On a welding positioner, a hand-turned worm tilts the head. Its housing needs a seat on the inner face of the left bracket, a steel plate. Take the tilt axis as datum, y to the rear and z up.

The worm's axis runs 60 mm from the bracket's face and rises 30 degrees to the rear; the housing's foot lies 52 mm from that axis. Its three M8 screws sit at (162.6, -89.6), (196.4, -70.1) and (171.4, -26.8), tightened to 25 N m. They are 20 mm long and pass through a 1.6 mm washer and the 11 mm foot. The housing's front end lies at about (128, -81). An M4 screw for cable clips goes in at (178, -115).

A hard push on the handwheel puts 1.9 kN along the worm's axis. The head's side sweeps past 10 mm from the bracket's face. We need 60 a year.

The housing's foot sits 60 - 52 = 8 mm off the bracket, so an 8 mm plate fills the gap exactly and still passes the head's side at 2 mm. It is laser-cut S235 with the threads tapped afterwards, and is stitch-welded to the bracket.

The worm's thrust tries to tip the housing: 1.9 kN × 52 mm is about 99 N m. That is why the plate runs forward under the housing's front end instead of only joining the three screws. Each M8 engages 7.4 mm of thread, nearly six turns.

The outline follows the screws and the clip point, with 6 mm corners. The face under the housing stays free of paint, because the housing is held in its set position by friction and a coating would creep under the screws.

CAD program (build123d, mm):

```python
"""Worm pad. Welded inside the left bracket; it takes the screws of the worm housing and of the cable clips, and its face is left bare.

x runs to the rear and y up from the tilt axis (the brief's y and z); z = 0 is the bracket's inner face, and z points to the head.
"""

import math
from build123d import *

PLATE = 8
TILT_MODULE = 3
SECTOR_TEETH = 77
MESH_ANGLE = -60
WORM_D = 36
LEAD_ANGLE = math.degrees(math.asin(TILT_MODULE / WORM_D))  # 4.8 degrees: it locks itself
FACE_MODULE = TILT_MODULE / math.cos(math.radians(LEAD_ANGLE))
SECTOR_R = FACE_MODULE * SECTOR_TEETH / 2
BLOCK_SCREWS = [(-25, 96), (-25, 135), (25, 135)]
PAD_CLIP = (178, -115)
PAD_CORNERS = [(118, -68), (167, -40), (159, -24), (177, -14), (211, -74), (190, -126), (164, -126), (134, -96)]


def polar(r, angle):
    return r * math.cos(math.radians(angle)), r * math.sin(math.radians(angle))


def turn(point, angle):
    (c, s), (x, y) = polar(1, angle), point
    return x * c - y * s, x * s + y * c


def rounded(corners):
    """A polygon of (x, y) or (x, y, corner radius)."""
    with BuildSketch() as outline:
        Polygon(*[corner[:2] for corner in corners], align=None)
        for x, y, radius in (corner for corner in corners if len(corner) == 3):
            fillet(outline.vertices().sort_by_distance((x, y, 0))[0], radius)
    return outline.sketch


PAD_SCREWS = [turn((SECTOR_R + WORM_D / 2 - x, z), MESH_ANGLE) for x, z in BLOCK_SCREWS]

with BuildPart() as pad:
    extrude(rounded([(*corner, 6) for corner in PAD_CORNERS]), PLATE, dir=(0, 0, 1))
    for d, places in ((8, PAD_SCREWS), (4, [PAD_CLIP])):
        with Locations(*places):
            Hole(d / 2)

result = pad.part
```
